One moving finger of an air gripper; 10,000 a year. Datum: the gripper's centre at the guide's seat, z up, x outward, finger closed.

- Guide: channel 9.4 wide, floor at z 3; 2 mm balls in rows at y ±4.4, z 5.7. A 1 mm plate with two M1.6 screws closes each end of the rows.
- Drive: a 3.96 mm ball at x 8.5, z 4.5, through a window 9.6 × 6 centred at x 10.
- Travel: 3 mm outward, plus 0.2 at each end. Nothing may cross x = 0.
- Jaw seat: faces at x 7.45 and 12.45, 8 wide, tip at z 27.8, M3 threads 4 and 11 below it.
- A rubber lip must seal round it at z 10.9 to 12.1.
- Load: 68 N along x at z 32.8, doubled in one-sided grip; 98 N downward.
- Finger and balls should stay in the guide when it is off the gripper.

Hard ball races and a slim stem in one piece point to 420 stainless, metal injection moulded. Threads are cut before hardening; races and socket are ground after it.

The slide is 13.8 mm long. Six balls take 12 mm, and the other 1.8 lets them roll half of the 3.4 mm travel. It is 8.2 wide and runs 0.2 above the channel floor. Its arched races meet the balls at 45 degrees.

The lever's ball works in a 4.0 mm socket. A 5.6 mm boss round it reaches 1 mm into the guide's window, which holds the finger in a loose guide.

The stem is 5 × 8 mm, with fine serrations on the jaw faces. A groove 0.8 deep takes the rubber lip, with rounded corners so that the lip presses all round. It leaves 3.4 × 6.4 mm, where bending gives 68 × 21.9 / 10.1 = about 150 MPa, or 300 in one-sided grip.

CAD program (build123d, mm):

```python
"""Finger. The outer end toward +X. With stock: the moulded blank, before drilling and grinding.

The origin is on the socket's axis at the underside of the slide: x 8.5, z 3.2 from the brief's datum."""

from functools import cache
from math import cos, radians, sin, tan
from build123d import *

HEIGHT = 67.3
STROKE = 3  # rated, of the piston and of each finger
CLOSED_GAP = 14.9
EDGE = 0.2  # broken edges and countersunk mouths
LEAD_IN = 0.3
DRAFT, SLIDE_DRAFT = 0.5, 0.25  # degrees, on metal injection mouldings: across, and along the raceways
ROOT_R = 0.5  # inside corners of hardened pieces
TAP_DRILL = {1.6: 1.25, 2.5: 2.05, 3: 2.5, 4: 3.3, 5: 4.2}
DRILL_POINT = 140
HEAD_W = 38
SEAT_Z = 39.5  # the guide's seat, above the gripper's rear face, as are HEIGHT and LIP_Z
PIVOT_X = 10
CHANNEL_Z = 3
BALL_D = 2
BALL_Y = 4.4
RACE_Z = 5.7
RACE_R, RACE_CONTACT, RACE_SPAN = 1.04, 45, (17, 95)  # gothic arch: each flank's radius, contact angle and ends, in degrees
RACE_DEPTH = 1.2  # from the ball's centre to the floor of the grease groove between the flanks
FLOOR_GAP = 0.2  # between slide and channel
FINGER_X, FINGER_Z = PIVOT_X - STROKE / 2, SEAT_Z + CHANNEL_Z + FLOOR_GAP
FINGER_H = HEIGHT - FINGER_Z
FINGER_RACE_Z = SEAT_Z + RACE_Z - FINGER_Z
SLIDE_IN, SLIDE_OUT, SLIDE_W, SLIDE_H = -7, 6.8, 8.2, 4.6  # long enough for the balls to roll half the stroke
STEM_T, STEM_W, STEM_R = 5, 8, 0.4
STEM_X = (CLOSED_GAP + STEM_T) / 2 - FINGER_X
JAW, JAW_FIRST, JAW_PITCH = 3, 4, 7  # M3 threads for the user's jaws
JAW_HOLES = [FINGER_H - JAW_FIRST - k * JAW_PITCH for k in range(2)]
SOCKET_D, SOCKET_DEPTH = 4, 3.6
BOSS_D, BOSS_H = 5.6, 1.2  # round the socket, down into the guide's window: it also locates the finger while the balls go in
LIP_Z, LIP_H, LIP_DEPTH, LIP_R = 50.4, 1.2, 0.8, 0.3  # groove for the rubber lip
LIP_CORNER = 1.5  # of the groove's root in plan, so that the stretched lip presses all round
LINES, LINE_PITCH, LINE_W, LINE_DEPTH = 35, 0.4, 0.24, 0.06  # fine serration of the jaw faces
SCREW = 1.6
SCREW_Y = 1.65
SCREW_THREAD, SCREW_DRILL = 2.6, 3.2
BASE = (Align.CENTER, Align.CENTER, Align.MIN)
SIDES = (1, -1)


def point_length(d):
    return d / 2 / tan(radians(DRILL_POINT / 2))


def turned(profile):
    """The solid of revolution about Z with this outline of (radius, z)."""
    with BuildPart(mode=Mode.PRIVATE) as solid:
        with BuildSketch(Plane.XZ) as half:
            Polygon(*profile, align=None)
        revolve(half.sketch, axis=Axis.Z)
    return solid.part


@cache
def blind_hole(d, depth, drill=None, drilled=None, flat=False, mouth=EDGE):
    """A countersunk hole down from z = 0, threaded or reamed to depth; the drill goes on beyond."""
    drill, drilled = drill or d, drilled or depth
    wall = [(d / 2, -depth)] + ([(drill / 2, -depth), (drill / 2, -drilled)] if drill < d else [])
    return turned([(0, 0), (d / 2 + mouth, 0), (d / 2, -mouth), *wall, (0, -drilled - (0 if flat else point_length(drill)))])


def tapped_hole(size, thread, drilled, flat=False):
    return blind_hole(size, thread, TAP_DRILL[size], drilled, flat)


def ground_bore(d, depth, stock):
    """A bore down from z = 0 with a lead-in, less its stock for grinding."""
    mouth = d / 2 + LEAD_IN
    return turned([(0, stock), (mouth + stock, stock), (d / 2 - stock, -LEAD_IN - stock), (d / 2 - stock, -depth), (0, -depth)])


def slide_draft(run):
    return abs(run) * tan(radians(SLIDE_DRAFT))


def toward(way, flank, angle):
    return Vector(way * cos(radians(angle)), flank * sin(radians(angle)))


def flank_centre(side, opening, z, flank):
    """(y, z) of the centre of a raceway's upper (flank 1) or lower (-1) arc."""
    return Vector(side * BALL_Y, z) - toward(side * opening, flank, RACE_CONTACT) * (RACE_R - BALL_D / 2)


def raceway(side, opening, z, x, stock):
    """One raceway's section at x, sunk outward (opening 1, guide) or inward (-1, finger)."""
    way = side * opening
    upper, lower = ([flank_centre(side, opening, z, flank) + toward(way, flank, angle) * (RACE_R - stock)
                     for angle in (RACE_SPAN[0], RACE_CONTACT, RACE_SPAN[1])] for flank in SIDES)
    with BuildSketch(Plane.YZ.offset(x), mode=Mode.PRIVATE) as section:
        with BuildLine():
            ThreePointArc(upper)
            Line(upper[-1], lower[-1])
            ThreePointArc(lower[::-1])
            ThreePointArc(lower[0], (side * BALL_Y + way * (RACE_DEPTH - min(stock, stock / 3)), z), upper[0])
        make_face()
    return section.sketch


def raceways(opening, z, parting, stock):
    """Both raceways along X. The blank's have stock, which is thickest where the mould parts."""
    reach = HEAD_W / 2 + 1
    with BuildPart(mode=Mode.PRIVATE) as grooves:
        for side in SIDES:
            if stock:
                loft([raceway(side, opening, z, parting + run, stock + 0.04 - slide_draft(run)) for run in (-reach, 0, reach)], ruled=True)
            else:
                extrude(raceway(side, opening, z, parting, 0), amount=reach, both=True)
    return grooves.part


def raceway_mouths(opening, z, x, outward):
    """The lead-ins of both raceways, where they end at x."""
    with BuildPart(mode=Mode.PRIVATE) as mouths:
        for side in SIDES:
            loft([raceway(side, opening, z, x - outward * inset, inset - LEAD_IN) for inset in (0, 2 * LEAD_IN)])
    return mouths.part


def drafted_bar(stations, parting, width, z0, z1, way, radius=0):
    """A bar along X that narrows (way -1) or widens (1) away from the parting."""
    sections = []
    for x in stations:
        grow = 2 * way * slide_draft(x - parting)
        with BuildSketch(Plane.YZ.offset(x), mode=Mode.PRIVATE) as section:
            with Locations((0, (z0 + z1) / 2)):
                RectangleRounded(width + grow, z1 - z0 + grow, radius) if radius else Rectangle(width + grow, z1 - z0 + grow)
        sections.append(section.sketch)
    with BuildPart(mode=Mode.PRIVATE) as bar:
        loft(sections, ruled=True)
    return bar.part


stock = 0.0

lip = LIP_Z - FINGER_Z
with BuildPart() as finger:
    # Stem
    with Locations((STEM_X, 0, SLIDE_H - 1)):
        Box(STEM_T, STEM_W, FINGER_H - SLIDE_H + 1, align=BASE)
    fillet(finger.edges().filter_by(Axis.Z) + finger.edges().group_by(Axis.Z)[-1], STEM_R)
    # Groove for the rubber lip
    with BuildSketch(Plane.XY.offset(lip)):
        with Locations((STEM_X, 0)):
            Rectangle(2 * STEM_T, 2 * STEM_W)
            RectangleRounded(STEM_T - 2 * LIP_DEPTH, STEM_W - 2 * LIP_DEPTH, LIP_CORNER, mode=Mode.SUBTRACT)
    extrude(amount=LIP_H, mode=Mode.SUBTRACT)
    fillet([e for flank in finger.faces().filter_by(Plane.XY) for root in flank.inner_wires() for e in root.edges()], LIP_R)
    # Serration
    with BuildSketch(Plane.XZ):
        for side in SIDES:
            x = STEM_X + side * STEM_T / 2
            with Locations(*[(x, FINGER_H - (k + 2) * LINE_PITCH) for k in range(LINES)]):
                Polygon((-side * LINE_DEPTH, 0), (side * LINE_DEPTH / 4, -LINE_W * 5 / 8), (side * LINE_DEPTH / 4, LINE_W * 5 / 8), align=None)
    extrude(amount=STEM_W, both=True, mode=Mode.SUBTRACT)
    # Slide with its raceways
    add(drafted_bar((SLIDE_IN, STEM_X, SLIDE_OUT), STEM_X, SLIDE_W, 0, SLIDE_H, -1))
    with BuildSketch(Plane.XZ):
        with Locations((STEM_X, SLIDE_H)):
            Rectangle(STEM_T + 2 * ROOT_R, 2 * ROOT_R)
        with Locations(*[(STEM_X + side * (STEM_T / 2 + ROOT_R), SLIDE_H + ROOT_R) for side in SIDES]):
            Circle(ROOT_R, mode=Mode.SUBTRACT)
    extrude(amount=STEM_W / 2 - STEM_R, both=True)
    add(raceways(-1, FINGER_RACE_Z, STEM_X, stock), mode=Mode.SUBTRACT)
    add(raceway_mouths(-1, FINGER_RACE_Z, SLIDE_OUT, 1), mode=Mode.SUBTRACT)
    # Boss, and socket for the lever's ball
    with BuildSketch(Plane.XY.offset(EDGE)):
        Circle(BOSS_D / 2)
    extrude(amount=-BOSS_H - EDGE, taper=DRAFT)
    with Locations(Pos(0, 0, -BOSS_H) * Rot(180, 0, 0)):
        add(ground_bore(SOCKET_D, BOSS_H + SOCKET_DEPTH, stock), mode=Mode.SUBTRACT)
    fillet([e for e in finger.edges().filter_by(GeomType.CIRCLE) if (e.arc_center - Vector(0, 0, SOCKET_DEPTH)).length < 1e-3], ROOT_R)
    if not stock:
        # Threads for the jaws and the stoppers
        with Locations(*[Plane((STEM_X + side * STEM_T / 2, 0, z), z_dir=(side, 0, 0)) for side in SIDES for z in JAW_HOLES]):
            add(blind_hole(JAW, STEM_T - 1, flat=True), mode=Mode.SUBTRACT)
        with Locations(*[Plane((x, side * SCREW_Y, FINGER_RACE_Z), z_dir=(x, 0, 0)) for x in (SLIDE_IN, SLIDE_OUT) for side in SIDES]):
            add(tapped_hole(SCREW, SCREW_THREAD, SCREW_DRILL), mode=Mode.SUBTRACT)

result = finger.part
```
